Between shoulder and elbow of a robot that carries 20 kg, this arm bolts to two gear outputs 780 mm apart. With the shoulder output's face as datum, that output has a 148 mm pilot, 4 mm high, and twelve M12 on 120 mm; the elbow's face lies 32 mm further out, with a 116 mm pilot and twelve M10 on 95 mm. A 22 mm cable bundle enters and leaves on the two axes from the outer side and runs inside. The arm must strike buffers 146 mm from the shoulder axis, between 1 mm behind the datum and 25 mm in front, with up to 90 kN. It also carries a bumper sleeve (24 mm seat, M10) and a 10 mm gauge post, 120 and 133 mm from the elbow axis, 24° and 25° either side of the line to the shoulder, both in a face 28 mm in front of the datum. The shoulder's own gauge feels for a notch in the arm, 138 mm from the shoulder axis on the line to the elbow and 1 mm behind the datum. An M5 screw inside earths the arm. The shoulder sees 1,020 N m at rest, the elbow 330 N m; coolant splashes it, and 1,000 are made a year.

Cables inside and bolts at both ends suggest a closed hollow section with a large opening over each axis. Sand casting gives that in one piece round one core, without the tooling cost of a die, and the openings of 144 and 119 mm let the core out and the screws and cables in.

The width follows the bending moment from 234 mm at the shoulder down to 128 mm at the waist, and grows again to 190 mm round the elbow's gear output. The walls are 6 mm. At the waist about 470 N m on 93,000 mm³ make only 5 MPa at rest. A blow on the buffers, 90 kN at 146 mm, makes 13,100 N m; even if all of it reached the waist, that would be 141 MPa, and common ductile iron yields at about 250 MPa. Heat-treated sand-cast aluminium, at about 165 MPa, would have little in hand, and stiffness settles the choice. In ductile iron the arm bends by about 0.3 mrad from end to end; aluminium of the same section would bend 2.4 times as much.

The lug for the buffers is cored, but keeps a 23 mm floor where they strike. The elbow's bumper and gauge share one milled pad, with a boss inside round the bumper's M10. Two 42 mm holes in the underside support the core, and are plugged.

CAD program (FreeCAD, mm):

```python
"""Link arm: x runs from the shoulder axis (A2) to the elbow axis (A3), and z outward along them. The brief's datum, the shoulder output's face, is at z = 78."""

import math

import FreeCAD as App
import Part
from FreeCAD import Vector

X, Z = Vector(1, 0, 0), Vector(0, 0, 1)
UP, DOWN, BACK = App.Rotation(), App.Rotation(X, 180), App.Rotation(Z, 180)
PITCH = {3: 0.5, 4: 0.7, 5: 0.8, 6: 1, 8: 1.25, 10: 1.5, 12: 1.75, 16: 2}  # ISO 261
CLEAR = {3: 3.4, 4: 4.5, 5: 5.5, 6: 6.6, 8: 9, 10: 11, 12: 13.5, 16: 17.5}  # ISO 273
HEAD = {3: 5.5, 4: 7, 5: 8.5, 6: 10, 8: 13, 10: 16, 12: 18, 16: 24}  # ISO 4762
LEAD_IN = 0.5
BLEND = 6  # where two cast shapes meet


def on(origin, way=UP):
    """A face to work on, with its normal pointing out of the metal."""
    return App.Placement(Vector(*origin), way)


def shifted(face, x, y, z=0.0):
    return face * App.Placement(Vector(x, y, z), App.Rotation())


def polar(radius, angle, centre=(0, 0)):
    return (centre[0] + radius * math.cos(math.radians(angle)), centre[1] + radius * math.sin(math.radians(angle)))


def ring(circle, count, start=0.0, centre=(0, 0)):
    return [polar(circle / 2, start + 360 * k / count, centre) for k in range(count)]


# Holes: face, points, diameter, depth, kind, a counterbore's diameter and depth
# Seats: face, diameter, depth
# Glands: face, radius
LINK_LENGTH = 780
NOTCH = 5
MASTERING = {"A2": -110, "A3": 65}  # the other axes are mastered at 0
A2_GEAR = dict(carrier=148, output_circle=120, output_m=12)
A3_GEAR = dict(carrier=116, output_circle=95, output_m=10)
CARRIER_PILOT = 4
OUTPUT_SCREWS = 12
A2_FACE = 78
A2_GAUGE_R, LUG_FACE = 138, 77
LINK_PARTING, LINK_WALL, A3_FACE = 160, 6, 110
LINK_ROWS = [(x, -half, half, 112, top, 5, LINK_PARTING) for x, half, top in [(-114, 114, 222), (10, 114, 222), (100, 98, 224), (190, 81, 224), (360, 71, 220), (520, 64, 214), (620, 64, 210), (700, 77, 206), (770, 90, 202), (870, 90, 202)]]
LINK_ENDS = dict(start=114, end=90)
LINK_HUBS = [(0, A2_GEAR, A2_FACE, 112, 226), (LINK_LENGTH, A3_GEAR, A3_FACE, 90, 208)]  # x, reducer, its face, boss radius, cover face
LINK_WEB, LINK_RIM, LINK_PORTS, LINK_PORT, LINK_PORT_CORE = 18, 16, (200, 595), 42, 37
LINK_PORT_SEATS = [(on((x, 0, LINK_ROWS[0][3] - 1), DOWN), LINK_PORT, LINK_WALL + 4) for x in LINK_PORTS]
LINK_SEATS = [(on((x, 0, face - CARRIER_PILOT), DOWN), g["carrier"], CARRIER_PILOT) for x, g, face, _, _ in LINK_HUBS]
LINK_RINGS = [(on((x, 0, face), DOWN), ring(g["output_circle"], OUTPUT_SCREWS), CLEAR[g["output_m"]], LINK_WEB) for x, g, face, _, _ in LINK_HUBS]
LINK_MOUTHS = [(on((x, 0, top)), g["output_circle"] + 24, 22) for x, g, _, _, top in LINK_HUBS]
LINK_SPOTS = [(on((x, 0, face + LINK_WEB + 4)), ring(g["output_circle"], OUTPUT_SCREWS), HEAD[g["output_m"]] + 2, 4) for x, g, face, _, _ in LINK_HUBS]
LINK_COVER_TAPS = [(face, ring(d + 20, 8, 22.5), 4, 8, "tapped") for face, d, _ in LINK_MOUTHS]
LINK_GLANDS = [(face, d / 2 + 4) for face, d, _ in LINK_MOUTHS]
LINK_LUG_TAPS = (on((145, 0, LUG_FACE), DOWN), [(0, -16), (0, 16)], 8, 14, "tapped")
LINK_NOTCH = (on((A2_GAUGE_R, 0, LUG_FACE), DOWN), [(0, 0)], 1.5, 3, "notch")
LINK_PAD, PAD_ANGLE = on((LINK_LENGTH, 0, 106), DOWN), 24
LINK_BUFFER_SEAT = (shifted(LINK_PAD, *polar(120, 180 - PAD_ANGLE)), 24, 8)
LINK_BUFFER = (shifted(LINK_BUFFER_SEAT[0], 0, 0, -8), [(0, 0)], 10, 17, "tapped")
A3_GAUGE_R = 133
A3_GAUGE_ANGLE = 270 - MASTERING["A3"]
LINK_POST = (LINK_PAD, [polar(A3_GAUGE_R, A3_GAUGE_ANGLE)], 10, 12, "reamed")
LINK_EARTH_TAP = (LINK_SPOTS[0][0], [(38, 0)], 5, 13, "tapped", (20, 1.5))


def spline(points, start, end):
    """The cubic spline through points at parameters 0, 1, 2 and so on, with start and end as its derivatives there."""
    last = len(points) - 1
    factors, slopes = [0.0], [start]
    for a, b in zip(points, points[2:]):
        factors.append(1 / (4 - factors[-1]))
        slopes.append(((b - a) * 3 - slopes[-1]) * factors[-1])
    slopes.append(end)
    for k in range(last - 1, 0, -1):
        slopes[k] = slopes[k] - slopes[k + 1] * factors[k]
    inner = [points[k] * 2 - points[k + 1] + (slopes[k] * 2 + slopes[k + 1]) * (1 / 3) for k in range(1, last)]
    poles = [points[0], points[0] + start * (1 / 3), *inner, points[-1] - end * (1 / 3), points[-1]]
    curve = Part.BSplineCurve()
    curve.buildFromPolesMultsKnots(poles, [4] + [1] * (last - 1) + [4], [float(k) for k in range(last + 1)], False, 3)
    return curve.toShape()


def section(x, y0, y1, z0, z1, n, mid, slope):
    """The outline across X at x: y0 to y1 wide at height mid, z0 to z1 high. n: 2 an ellipse, 3 full, 6 nearly square. Both halves lean in from mid by slope, the draft."""
    y, half, edges = (y0 + y1) / 2, (y1 - y0) / 2, []
    for high in (z1 - mid, z0 - mid):
        lean = min(slope * abs(high), 0.6 * half)
        turns = [k * math.pi / 400 for k in range(401)]
        rise = [abs(math.sin(t)) ** (2 / n) if 0 < k < 400 else 0 for k, t in enumerate(turns)]
        fine = [Vector(x, y + (half - lean * r) * math.copysign(abs(math.cos(t)) ** (2 / n), math.cos(t)), mid + high * r) for t, r in zip(turns, rise)]
        run = [0.0]
        for a, b in zip(fine, fine[1:]):
            run.append(run[-1] + (b - a).Length)
        points = [fine[0]]
        for k in range(1, 12):
            s = run[-1] * k / 12
            i = sum(r <= s for r in run) - 1
            points.append(fine[i] + (fine[i + 1] - fine[i]) * ((s - run[i]) / (run[i + 1] - run[i])))
        points.append(fine[-1])
        ways = [Vector(0, -lean, way * high).normalize() * (run[-1] / 12) for way in (1, -1)]
        edges.append(spline(points, *ways))
    return Part.Wire(edges)


def rounded(s, depth):
    """Rows that close the end s over depth: a barrel about z, which narrows at its tip, for draft."""
    x, y0, y1, z0, z1, n, mid = s
    y, out = (y0 + y1) / 2, []
    for f in (0.12, 0.2, 0.3, 0.4, 0.5, 0.6, 0.7, 0.8, 0.87, 0.93, 0.97, 0.99, 1):
        fz = 1 - (1 - f) ** 4 * 1.3
        out.append((x + depth * (1 - math.sqrt(1 - f * f)), y + (y0 - y) * f, y + (y1 - y) * f, mid + (z0 - mid) * fz, mid + (z1 - mid) * fz, n, mid))
    return out


def even(rows):
    """Rows at even steps, on curves that pass through the given ones and never overshoot them: a loft through uneven sections bulges."""
    steps = [math.hypot(b[0] - a[0], max(abs(v - u) for u, v in zip(a[1:5], b[1:5]))) for a, b in zip(rows, rows[1:])]
    rates = [[(v - u) / h for u, v in zip(a, b)] for a, b, h in zip(rows, rows[1:], steps)]
    slopes = [rates[0], *([2 * p * q / (p + q) if p * q > 0 else 0 for p, q in zip(a, b)] for a, b in zip(rates, rates[1:])), rates[-1]]
    out, count = [], min(max(round(sum(steps) / 15), 20), 40)
    for i in range(count):
        s, k = i * sum(steps) / (count - 1), 0
        while k < len(steps) - 1 and s > steps[k]:
            s, k = s - steps[k], k + 1
        t, h = s / steps[k], steps[k]
        out.append([(1 + 2 * t) * (1 - t) ** 2 * a + t * (1 - t) ** 2 * h * p + t * t * (3 - 2 * t) * b + t * t * (t - 1) * h * q for a, b, p, q in zip(rows[k], rows[k + 1], slopes[k], slopes[k + 1])])
    return out


def laid(rows, wall, start, end, past):
    if wall:
        def slope(k, i):
            a, b = rows[max(k - 1, 0)], rows[min(k + 1, len(rows) - 1)]
            return (b[i] - a[i]) / (b[0] - a[0])

        rows = [(r[0], *[r[i] + wall * math.hypot(1, slope(k, i)) * (1 if i % 2 else -1) for i in range(1, 5)], *r[5:]) for k, r in enumerate(rows)]
    for way, depth in ((1, start), (-1, end)):
        first, rest = (rows[0], rows[1:]) if way > 0 else (rows[-1], rows[-2::-1])
        tip = rounded(first, way * depth) if depth else [(first[0] - way * past, *first[1:])]
        rows = (tip + rest)[::way]
    return even(rows)


def body(rows, wall=0.0, start=None, end=None, past=1.0, draft=1.5):
    """A smooth solid along X through rows (x, y0, y1, z0, z1, n, mid).
    start, end: the depth over which that end closes inside the first or last x, and the next row lies further in than depth; None cuts it square and leaves it open.
    With wall: the room inside, which runs past its open ends."""
    rows = laid(rows, wall, start, end, past)
    near = [(rows[max(k - 1, 0)], rows[min(k + 1, len(rows) - 1)]) for k in range(len(rows))]
    steep = [min(math.hypot(1, max(abs(b[1] - a[1]), abs(b[2] - a[2])) / (b[0] - a[0])), 4) for a, b in near]
    sections = [section(*r, math.tan(math.radians(draft)) * s) for r, s in zip(rows, steep)]
    return Part.makeLoft(sections, True, False, False, 8)


def turn(profile, face):
    """Revolves (radius, height) points about the face's normal."""
    points = [face.multVec(Vector(r, 0, h)) for r, h in profile]
    outline = Part.Face(Part.makePolygon(points + points[:1]))
    return outline.revolve(face.Base, face.Rotation.multVec(Z), 360)


def disc(face, d, low, high, bore=0):
    return turn([(bore / 2, low), (d / 2, low), (d / 2, high), (bore / 2, high)], face)


def blend(shape, feature, radius=BLEND):
    """Adds a feature and rounds the edges that it leaves on the body."""
    whole = shape.fuse(feature).removeSplitter()
    old = Part.Compound(shape.Edges + feature.Edges)
    new = [e for e in whole.Edges if Part.Vertex(e.valueAt((e.FirstParameter + e.LastParameter) / 2)).distToShape(old)[0] > 0.01]
    return whole.makeFillet(radius, new)


def pad(xs, ys, z, corner):
    centres = [(xs[1] - corner, ys[0] + corner, -90), (xs[1] - corner, ys[1] - corner, 0), (xs[0] + corner, ys[1] - corner, 90), (xs[0] + corner, ys[0] + corner, 180)]
    arcs = [[Vector(*polar(corner, angle + part, (x, y)), z) for part in (0, 45, 90)] for x, y, angle in centres]
    edges = []
    for arc, after in zip(arcs, arcs[1:] + arcs[:1]):
        edges += [Part.Arc(*arc).toShape(), Part.LineSegment(arc[2], after[0]).toShape()]
    return Part.Wire(edges)


def drafted(xs, ys, corner, low, high, draft=1.5):
    """A rounded block that narrows downwards from its parting, at high."""
    less = (high - low) * math.tan(math.radians(draft))
    return Part.makeLoft([pad(xs, ys, high, corner), pad((xs[0] + less, xs[1] - less), (ys[0] + less, ys[1] - less), low, corner)], True, True)


def hole_profile(d, depth, kind="plain", sunk=None):
    """kind: "plain", "reamed", "tapped" (blind) or "notch" (countersunk, for a gauge's feeler); sunk: a counterbore's diameter and depth."""
    profile = [(0, 0), (sunk[0] / 2, 0), (sunk[0] / 2, -sunk[1]), (d / 2, -sunk[1])] if sunk else [(0, 0), (d / 2, 0)]
    if kind == "notch":
        profile = [(0, LEAD_IN), (NOTCH / 2 + LEAD_IN, LEAD_IN), (d / 2, (d - NOTCH) / 2)]
    profile.append((d / 2, -depth))
    if kind == "tapped":
        drill_d = round(d - PITCH[d] + 0.001, 1)
        profile += [(drill_d / 2, -depth), (drill_d / 2, -depth - 3 * PITCH[d])]
    if kind == "reamed":
        profile += [(d / 2 - 0.04, -depth), (d / 2 - 0.04, -depth - 1)]
    return [*profile, (0, profile[-1][1])]


def drill(shape, *patterns):
    return shape.cut([turn(hole_profile(*size), shifted(face, *point)) for face, points, *size in patterns for point in points])


def bore(shape, *seats):
    """Cuts round seats, each with a lead-in."""
    for face, d, depth in seats:
        shape = shape.cut(turn([(0, 0), (d / 2 + LEAD_IN, 0), (d / 2, -LEAD_IN), (d / 2, -depth), (0, -depth)], face))
    return shape


def cut_glands(shape, *glands, cord=2):
    """The groove of an O-ring in a face; it squeezes the cord by a fifth."""
    width, depth = math.ceil(1.3 * cord), 0.8 * cord
    for face, r in glands:
        shape = shape.cut(disc(face, 2 * r + width, -depth, 0, 2 * r - width))
    return shape


def link_skin():
    skin = body(LINK_ROWS, **LINK_ENDS)
    for (x, _, face, boss, top), mouth in zip(LINK_HUBS, LINK_MOUTHS):
        rim = mouth[1] / 2 + LINK_RIM
        hub = turn([(0, face - CARRIER_PILOT), (boss + 2, face - CARRIER_PILOT), (boss + 5, LINK_PARTING), (boss + 4, LINK_PARTING + 8), (rim + 2, LINK_PARTING + 14), (rim, top), (0, top)], on((x, 0, 0), UP if x == 0 else BACK))
        skin = skin.fuse(hub).removeSplitter()
    skin = skin.fuse(drafted((100, 164), (-38, 38), 10, LUG_FACE, 118)).removeSplitter()  # lug that meets the A2 buffers
    return blend(skin, drafted((LINK_LENGTH - 137, LINK_LENGTH - 70), (-67, 67), 12, LINK_PAD.Base.z, 150))  # pad of the A3 buffer and gauge


def link_room():
    room = body([(40, -106, 106, *LINK_ROWS[1][3:]), *LINK_ROWS[2:6], (610, -63, 63, 112, 210, 5, LINK_PARTING), (650, -62, 62, 122, 208, 3.5, LINK_PARTING), (760, -56, 56, 128, 196, 3.5, LINK_PARTING)], LINK_WALL)
    for (x, _, face, boss, top), mouth in zip(LINK_HUBS, LINK_MOUTHS):
        r, floor = mouth[1] / 2 - 3, face + LINK_WEB + 3
        hub = turn([(0, floor), (boss - 12, floor), (boss - 6, floor + 6), (boss - 6, LINK_PARTING - 4), (r + 6, top - 20), (r, top - 18), (r, top + 10), (0, top + 10)], on((x, 0, 0), BACK if x == 0 else UP))
        room = room.fuse(hub).removeSplitter()
    room = room.fuse(drafted((80, 155), (-29, 29), 8, LUG_FACE + 23, 130)).removeSplitter()  # cores the lug
    for x in LINK_PORTS:
        room = room.fuse(disc(on((x, 0, 0)), LINK_PORT_CORE, 100, 140)).removeSplitter()
    return room.cut(disc(LINK_BUFFER[0], 24, -28, 0))  # boss round the A3 stop's screw


link = link_skin().cut(link_room())
link = bore(link, *LINK_SEATS, *LINK_MOUTHS, *LINK_PORT_SEATS, LINK_BUFFER_SEAT)
link = drill(link, *LINK_RINGS, *LINK_SPOTS, *LINK_COVER_TAPS, LINK_LUG_TAPS, LINK_BUFFER, LINK_POST, LINK_NOTCH, LINK_EARTH_TAP)
link = cut_glands(link, *LINK_GLANDS)

result = link.removeSplitter()
Part.show(result)
```
